When a centrifuge's lid is shut, a steel plate of 107 mm radius lies 4.0 mm above the flat rim of the rotor bowl, parallel to it. The rim is flat from 101 to 109 mm radius. We need a seal between the two that keeps spray and noise in.

The bowl's cooling air has to leave at the rear, so at least 90 mm of the rim's length must stay open there. The lid comes down on a hinge behind the bowl, and the gap may vary by a few tenths of a millimetre from one machine to the next. A small latch in front holds the lid; the seal may load it with 20 N at most. Expect room temperature, ethanol wipes and thousands of closings. One per machine, 4,000 a year.

A solid strip squeezed in a 4 mm gap would push far too hard on a 20 N latch, so the seal is a bending lip. EPDM takes the ethanol and springs back after long closing.

The section has a flat back, 7.5 mm wide and 1.5 mm thick, to glue under the plate. From its inner edge a lip slants outwards and thins towards its flat tip, which is 1.1 mm wide. Free height is 5.5 mm, so the 4 mm gap bends it by 1.5 mm, and a few tenths of variation still leave contact. The tip lands at about 104 mm radius and has flat rim outside it to slide on.

The ring covers 300 degrees. The missing 60 degrees leave about 104 mm open at the rear for the air.

I estimate 12 to 16 N at the latch, still to be measured. It is pressed in a mould as an arc, with the parting at the back's face, away from the lip.

The part in CadQuery (millimetres):

```python
"""Lid gasket. A lip on the bowl's rim, open at the rear (+y) where the air leaves; it loads the latch with an estimated 12 to 16 N. z = 0 is the plate's underside, 4 mm above the rim"""

import cadquery as cq

PLATE_R = 107
GASKET_H, GASKET_ARC = 5.5, 300

gasket = (
    cq.Workplane("XZ", origin=(PLATE_R, 0, 0))
    .polyline([(-0.5, 0), (-8, 0), (-8, -1.5), (-3.3, -GASKET_H), (-2.2, -GASKET_H), (-6, -1.5), (-0.5, -1.5)])
    .close()
    .revolve(GASKET_ARC, (-PLATE_R, 0, 0), (-PLATE_R, 1, 0))
    .rotate((0, 0, 0), (0, 0, 1), 270 - GASKET_ARC / 2)
)

result = gasket
```
